Three small motors stand side by side at the back of a robot's upper arm. This part spans their ends and forms the floor of a closed box for their plugs.

Positions are across and up, in mm, from the forearm's axis:
- Motors, 70 mm square: (0, 56), (47.7, -18) and (-36.3, -18). Their ends are level. Each may stand up to 0.25 mm off its place, as it is slid to set the play of its gears.
- On each motor, from its centre: an M5 thread 27 mm up, and two sockets that fill 16 mm across and from 18 mm below to 9 mm above. Plugs are pushed in by hand. They carry 400 V, and the earth wire of each motor.
- A plated steel hexagon spacer, 8 mm across flats, screws into each M5 thread through this part and clamps it. The cover is screwed to the spacers' far ends.
- Liquid sealant closes the joint between the motors' ends and this part.
- The cable bundle rises from below and enters at (-36, -128) through an M25 gland.
- A light plastic cover, 71 mm deep, closes on the rim over a foam strip 5 mm wide. Two pillars inside take its side screws.
- Coolant mist, IP54.
- 1,500 a year.

Everything it touches is flat and the loads are light, so a 2 mm sheet of DC01 will do. It is laser cut, tumbled and painted, with no bends.

One 44 mm round hole per motor, centred 5 mm below the motor's axis, clears both sockets. Their corners stay about 6 mm inside it, which leaves room for the plugs' housings. Between this hole and the 6 mm hole for the motor's M5 thread, 7 mm of steel remain. Those three threads hold the plate.

The usual 5.5 mm holes would be too tight for these threads. With the two lower motors both slid outward, their threads stand 0.46 mm further apart. Holes of 5.5 mm would allow 0.5 mm, and paint and cutting errors take more than the rest. Holes of 6 mm allow 1 mm, and the spacers still cover them.

The plate must be earthed too: paint and sealant part it from the motors, so a loose 400 V core could make it live. On the cover's side, a circle of 12 mm round each of these three holes is masked from the paint, so that the spacers join the plate to the earthed motors. A smear of grease keeps rust off the bare steel.

The outline has rounded corners, so that the foam strip can follow the rim in one run. It is 196 mm wide round the motors. On one side it reaches down to 160 mm below the axis, so that the gland's 25.5 mm hole lies below the motors, where the bundle arrives.

Two 4.5 mm holes near the edge take the pillars' screws.

CAD program (FreeCAD, mm):

```python
"""Rear plate."""

import FreeCAD as App
import Part
from FreeCAD import Vector
from math import acos, atan2, cos, degrees, dist, radians, sin, sqrt


def polar(radius, angle, centre=(0, 0)):
    return centre[0] + radius * cos(radians(angle)), centre[1] + radius * sin(radians(angle))


def abreast(*spots):
    """Spots or circles, with their mirror images across the second coordinate's axis."""
    return [*spots, *[(-a, *rest) for a, *rest in spots]]


def centres(one, other):
    return one[0] * (one[1] + other[1]) / 2


CLEAR = {3: 3.4, 4: 4.5, 5: 5.5, 6: 6.6, 8: 9, 10: 11, 12: 13.5}
SHEET = 2
# Teeth: module, count
SHORT_PINION_TEETH, LONG_PINION_TEETH = (1, 12), (1, 12)
OUTER_GEAR_TEETH, INNER_GEAR_TEETH = (1, 90), (1, 69)
MOTOR_DROP = 18
WRIST_MOTORS_AT = {4: (0, 56),
                   5: (sqrt(centres(OUTER_GEAR_TEETH, LONG_PINION_TEETH) ** 2 - MOTOR_DROP**2), -MOTOR_DROP),
                   6: (-sqrt(centres(INNER_GEAR_TEETH, SHORT_PINION_TEETH) ** 2 - MOTOR_DROP**2), -MOTOR_DROP)}
REAR_BOX = [*abreast((52, 55, 46)), (-68, -130, 30), (-36, -130, 30), (52, -25, 46)]  # anticlockwise
MOTOR_STUD, CABLE_ENTRY = (0, 27), (-36, -128)
STUD_HOLE = 6  # for M5: each motor may stand 0.25 off its place
POST_INSET = 8.6
COVER_POSTS = [polar(r - POST_INSET, angle, at) for at, r, angle in (((-52, 55), 46, 120), ((-68, -118), 30, 180))]
GLAND = 25


def belt(circles):
    """The arcs on which a belt lies round the circles: centre, radius, start angle, sweep."""
    leaves = [degrees(atan2(b[1] - a[1], b[0] - a[0]) - acos((a[2] - b[2]) / dist(a[:2], b[:2])))
              for a, b in zip(circles, circles[1:] + circles[:1])]
    return [(c[:2], c[2], leaves[k - 1], (leaves[k] - leaves[k - 1]) % 360) for k, c in enumerate(circles)]


def outline(circles):
    """A face within the belt round the circles."""
    arcs = [[Vector(*polar(radius, start + sweep * part, centre), 0) for part in (0, 0.5, 1)]
            for centre, radius, start, sweep in belt(circles)]
    edges = []
    for arc, following in zip(arcs, arcs[1:] + arcs[:1]):
        edges.append(Part.Arc(*arc).toShape())
        edges.append(Part.LineSegment(arc[2], following[0]).toShape())
    return Part.Face(Part.Wire(edges))


def plate(circles, holes, thick):
    """A flat piece with round holes, given as (diameter, spots)."""
    flat = outline(circles).extrude(Vector(0, 0, thick))
    for d, spots in holes:
        for x, y in spots:
            flat = flat.cut(Part.makeCylinder(d / 2, thick + 2, Vector(x, y, -1)))
    return flat


def about(centre, spots):
    return [(centre[0] + a, centre[1] + b) for a, b in spots]


MOTOR_STUDS = [about(at, [MOTOR_STUD])[0] for at in WRIST_MOTORS_AT.values()]

# On the cover's side, z = SHEET, a circle of 12 round each stud hole is masked from the paint: the spacers earth the plate there
holes = [(44, about((0, -5), WRIST_MOTORS_AT.values())), (STUD_HOLE, MOTOR_STUDS), (GLAND + 0.5, [CABLE_ENTRY]),
         (CLEAR[4], COVER_POSTS)]

result = plate(REAR_BOX, holes, SHEET)
Part.show(result)
```
